Lower half of a small case for a motion sensor worn on hand and finger. 80 a year.

Datum: on the underside, below the centre of the circuit board, z up; mm.

- Clicks by hand onto a rubber dovetail: foot 6.46 wide, 9.06 at its top, 1.8 high, from y −1.5 to 10.5. It has a corner cut off beyond x 2.0 and y 5.5, and a notch 0.8 deep in its −x flank from y 5.7 to 8.6.
- The case must go home one way round only. It slides on toward −y. A sister case has the same dovetail mirrored in x; neither may go home on the other's.
- Circuit board 21 × 21 × 0.8, with a notch 3 × 1.5 in the middle of its +y edge and screw holes at (±7.8, ±7.8). Its cable socket, 7 wide, stands on top from y −9.6 to −5.4; the plug, 6 wide, reaches out of it to y −11.6.
- A 6 mm braided cable leaves toward −y, its axis at z 4.5. Tugs must not reach the board. On the hand a 6 mm rubber boot takes the braid's place, with a neck 5.2 across and 1.8 long at y −20.
- The upper half has screw posts over the board's holes; screws 2 × 8, countersunk. Its tongue, 1.3 thick, runs round inside the lower half's wall, 0.15 clear of it, and reaches down to the board.
- Room: 28 × 40, 6 high.

The base needs a crisp slideway and a tough catch in small numbers, so it is printed in PETG, in 0.15 mm layers, lying on its underside.

The plan is 25 mm wide and 35.5 long, narrowing to a 9 mm nose round the cable. The seam lies at z 4.5, on the cable's axis, so each half holds half the cable. A rib with a 4.8 mm bore squeezes the 6 mm braid, or the boot's 5.2 mm neck, and takes the tugs.

A pocket drops over the dovetail, then the case slides 12.3 mm to a closed end. The slideway's roof stands 0.3 mm clear of the rubber, so the flanks alone bear; 0.9 mm of floor is left above it. The catch is a ridge 0.7 mm high up the −x flank. It grows from the print bed with the wall, with a long ramp on and a steeper one off. A block in the opposite corner is the key.

The board lies in a 21.6 mm pocket on a 3 mm floor, located by a 2.4 mm tab. Four countersunk holes pass the screws up into the posts.

The part in build123d (millimetres):

```python
"""Sensor base."""

from functools import cache
from build123d import *

CASE_HALF = 12.5
CASE_NOSE = 23
CASE_NOSE_HALF = 4.5
CASE_SPLIT = 4.5
CASE_WALL = 1.7
CASE_FLOOR = 3
CASE_CHAMFER = 1.3
CASE_CORNER = 1
CASE_GRIP = 6
CASE_PLAY = 0.3
TONGUE, TONGUE_PLAY = 1.3, 0.15  # the upper half's tongue, which runs round inside the seam and bears on the board
GRIP_BORE, GRIP_RIB = 4.8, 1.8  # rib that squeezes the cable
SCREW_HEAD = 4
SCREW_SUNK = 0.1
SCREW_SPACING = 15.6
SCREW_HOLE = 2.4
RAIL_LONG, RAIL_TOP, RAIL_ROOT, RAIL_HIGH, RAIL_NECK, RAIL_AT = 12, 9, 6.4, 1.8, 0.45, 4.5  # rubber dovetail under each module
BARB_HIGH = 0.7
BARB_RAMP = 1.4
BARB_LAND = 0.6
BARB_AT = 5.8
RAIL_KEY, KEY_SIDES = (2.5, 5), {"hand": 1, "proximal": 1, "middle": -1}  # notch in a leading corner of the dovetail: no case goes home turned round or on its sister's dovetail ("middle")
RAIL_SLIDE = RAIL_LONG + CASE_PLAY
RAIL_ROOM = 0.3  # over the dovetail, which bears on its flanks alone
BOARD_THICK = 0.8
BOARD_KEY = (3, 1.5)
SOCKET = (7, 4.25, 2.9)
BRAID = 6
LOW = (Align.CENTER, Align.CENTER, Align.MIN)


def rail_section(pinch=0):
    with BuildSketch(Plane.XZ.offset(-RAIL_AT)) as section:
        flank = [(RAIL_ROOT / 2 + pinch, 0), (RAIL_ROOT / 2 + pinch, RAIL_NECK), (RAIL_TOP / 2 + pinch, RAIL_HIGH)]
        Polygon(*flank, *[(-y, z) for y, z in flank[::-1]], align=None)
    return section.sketch


def key_block(side, play=0):
    """The corner of the dovetail that is left to its module's key."""
    wide, long = RAIL_KEY
    with BuildPart() as part:
        with Locations((side * (RAIL_TOP / 2 + play), RAIL_AT + RAIL_LONG / 2, 0)):
            Box(2 * wide, 2 * long, RAIL_HIGH, align=LOW)
    return part.part


def barb(side, play=0):
    """A ridge up one flank of the slideway, from its foot to its roof. The rubber rides up its long ramp, and its notch clicks in over it."""
    wall, rise = side * RAIL_ROOT / 2, RAIL_HIGH - RAIL_NECK
    crest, root = wall - side * (BARB_HIGH + play), wall + side * CASE_PLAY
    first, last = BARB_AT - play, BARB_AT + BARB_RAMP + BARB_LAND + BARB_HIGH + play
    lean = Vector(side * (RAIL_TOP - RAIL_ROOT) / 2, 0, rise)
    with BuildPart() as part:
        with BuildSketch(Plane.XY.offset(RAIL_NECK)) as plan:
            Polygon(*[(root, first), (root, last), (wall, last), (crest, last - BARB_HIGH), (crest, first + BARB_RAMP), (wall, first)][::side], align=None)
        extrude(amount=-RAIL_NECK)
        extrude(plan.sketch, amount=lean.length, dir=lean)
    return part.part


POCKET_HALF = CASE_HALF - CASE_WALL


def case_body(bottom, top):
    with BuildPart() as part:
        with BuildSketch(Plane.XY.offset(bottom)) as plan:
            Polygon((CASE_HALF, CASE_HALF), (-CASE_HALF, CASE_HALF), (-CASE_HALF, -CASE_HALF), (-CASE_NOSE_HALF, -CASE_NOSE), (CASE_NOSE_HALF, -CASE_NOSE), (CASE_HALF, -CASE_HALF), align=None)
            fillet(plan.vertices(), CASE_CORNER + CASE_CHAMFER / 2)
        extrude(amount=top - bottom)
    return part.part


def case_room(inset, end=0):
    """The room for board and plug."""
    with BuildSketch() as plan:
        Rectangle(2 * (POCKET_HALF - inset), 2 * (POCKET_HALF - inset))
        Rectangle(SOCKET[0] + 2 * (CASE_PLAY + TONGUE + TONGUE_PLAY - inset), CASE_NOSE - CASE_GRIP - end, align=(Align.CENTER, Align.MAX))
    return plan.sketch


GRIP = Pos(0, -CASE_NOSE + CASE_GRIP / 2, CASE_SPLIT) * Rot(90, 0, 0)


def grip_rib(bore):
    with BuildPart() as part:
        with BuildSketch(Plane(GRIP)):
            Circle(BRAID / 2 + 0.5)
            Circle(bore / 2, mode=Mode.SUBTRACT)
        extrude(amount=GRIP_RIB / 2, both=True)
    return part.part


def cable_grip():
    with BuildPart() as part:
        with Locations(GRIP):
            Cylinder(BRAID / 2, CASE_GRIP + 1)
        add(grip_rib(GRIP_BORE), mode=Mode.SUBTRACT)
    return part.part


SCREW_PLACES = [(x * SCREW_SPACING / 2, y * SCREW_SPACING / 2) for x in (-1, 1) for y in (-1, 1)]


@cache
def make_sensor_base(module="proximal"):
    with BuildPart() as part:
        add(case_body(0, CASE_SPLIT))
        extrude(Plane.XY.offset(CASE_FLOOR) * case_room(0), amount=CASE_SPLIT, mode=Mode.SUBTRACT)
        with Locations((0, POCKET_HALF, CASE_FLOOR)):  # key for the board
            Box(BOARD_KEY[0] - 2 * CASE_PLAY, BOARD_KEY[1], BOARD_THICK - 0.2, align=(Align.CENTER, Align.MAX, Align.MIN))
        add(cable_grip(), mode=Mode.SUBTRACT)
        extrude(Pos(0, RAIL_LONG / 2, 0) * rail_section(), amount=RAIL_SLIDE, dir=(0, -1, 0), mode=Mode.SUBTRACT)
        add(Pos(0, CASE_PLAY, 0) * key_block(KEY_SIDES[module], CASE_PLAY) & case_body(0, CASE_SPLIT))
        with Locations((0, RAIL_AT - RAIL_SLIDE, 0)):  # pocket that drops over the dovetail
            Box(RAIL_TOP + 2 * CASE_PLAY, RAIL_LONG + 2 * CASE_PLAY, RAIL_HIGH, align=LOW, mode=Mode.SUBTRACT)
        add(barb(-KEY_SIDES[module]))
        roof = part.faces().filter_by(Plane.XY).sort_by_distance((0, 0, RAIL_HIGH))[0]
        extrude(roof, amount=RAIL_ROOM, dir=(0, 0, 1), mode=Mode.SUBTRACT)
        with Locations(*[Pos(x, y, SCREW_SUNK) * Rot(180, 0, 0) for x, y in SCREW_PLACES]):
            CounterSinkHole(SCREW_HOLE / 2, SCREW_HEAD / 2, CASE_FLOOR, 90)
    return part.part


result = make_sensor_base()
```
